We need the upright plate that joins the rear axle to the deck of a ride-on floor scrubber and also carries one side of its rear guard. Datum: floor under the axle, y forward, z up.

- Deck underside: z = 408.65, welded.
- Axle tube: 50.8 mm outside, centre (0, 155), passing through.
- Guard leg, centred 17 mm outboard of your outer face: turns on a shoulder screw with M10 thread at (-374, 345); an 8 mm lock pin crosses at (-374, 375).
- Guard bracket: its back sheet meets your plate at y = -396.76, from z = 150 to 320.
- A plastic corner moulding crosses your plane from z = 190 upward, between y = -226 and -170 at its foot; its rear face leans back to y = -260 at its top, z = 413. Stay clear.

Loads: 3.7 kN upward at the axle; 500 N down or fore-and-aft on the guard at z = 600, at worst all on one side. Wet floors. 1,000 a year.

The plate must reach from the axle to a guard 374 mm behind it, with a moulding in the way. I go underneath: a 34 mm deep arm runs back at z = 150 to 184, 6 mm below the moulding, then widens into an upright for the guard's two holes.

That arm is the weak section. The 500 N push at z = 600 acts 433 mm above its middle: 217 N m on 9.53 x 34²/6 = 1,836 mm³ gives 118 MPa, plus 21 MPa from the leg's offset, well within S235. So the plate is 9.53 mm thick, which also gives the M10 pivot a full thread.

Round the axle it is 245 mm wide at the deck, for a long weld, and tapers to 17 mm of metal under the tube. The tube's hole is 51.1 mm, so it slides in before welding. The inner corner of the arm has a 14 mm radius.

Everything lies in one plane, so it is a single laser-cut blank with no bends.

The model, in CadQuery:

```python
"""Axle plate."""

import cadquery as cq

PLATE_5 = 4.76
PLATE_6 = 6.35
PLATE_10 = 9.53
DECK = 415
UNDER_DECK = DECK - PLATE_6
TYRE_R = 155
AXLE_TUBE = (50.8, 6.35, 385)  # outside, wall, half length
HOOP_Y = -374
HOOP_TUBE = (32, 2)
HOOP_PIVOT = 345
HOOP_LATCH = 375
CHEEK_FOOT = 150
CHEEK_BACK = HOOP_Y - HOOP_TUBE[0] / 2 - 2 - PLATE_5

# corners (u, v, radius): u forward, v up
corners = [
    (-125, UNDER_DECK, 0),
    (-125, 184, 14),
    (-262, 184, 20),
    (HOOP_Y + 18, 392, 10),
    (CHEEK_BACK, 392, 10),
    (CHEEK_BACK, CHEEK_FOOT, 4),
    (-100, CHEEK_FOOT, 20),
    (-45, 112, 30),
    (45, 112, 30),
    (120, 260, 40),
    (120, UNDER_DECK, 0),
]

plate = (
    cq.Workplane("YZ")
    .polyline([(u, v) for u, v, r in corners])
    .close()
    .moveTo(0, TYRE_R)
    .circle((AXLE_TUBE[0] + 0.3) / 2)
    .moveTo(HOOP_Y, HOOP_PIVOT)
    .circle(10 / 2)
    .moveTo(HOOP_Y, HOOP_LATCH)
    .circle(8.4 / 2)
    .extrude(PLATE_10)
)

for u, v, r in corners:
    if r:
        plate = plate.edges(cq.selectors.NearestToPointSelector((PLATE_10 / 2, u, v))).fillet(r)

result = plate
```
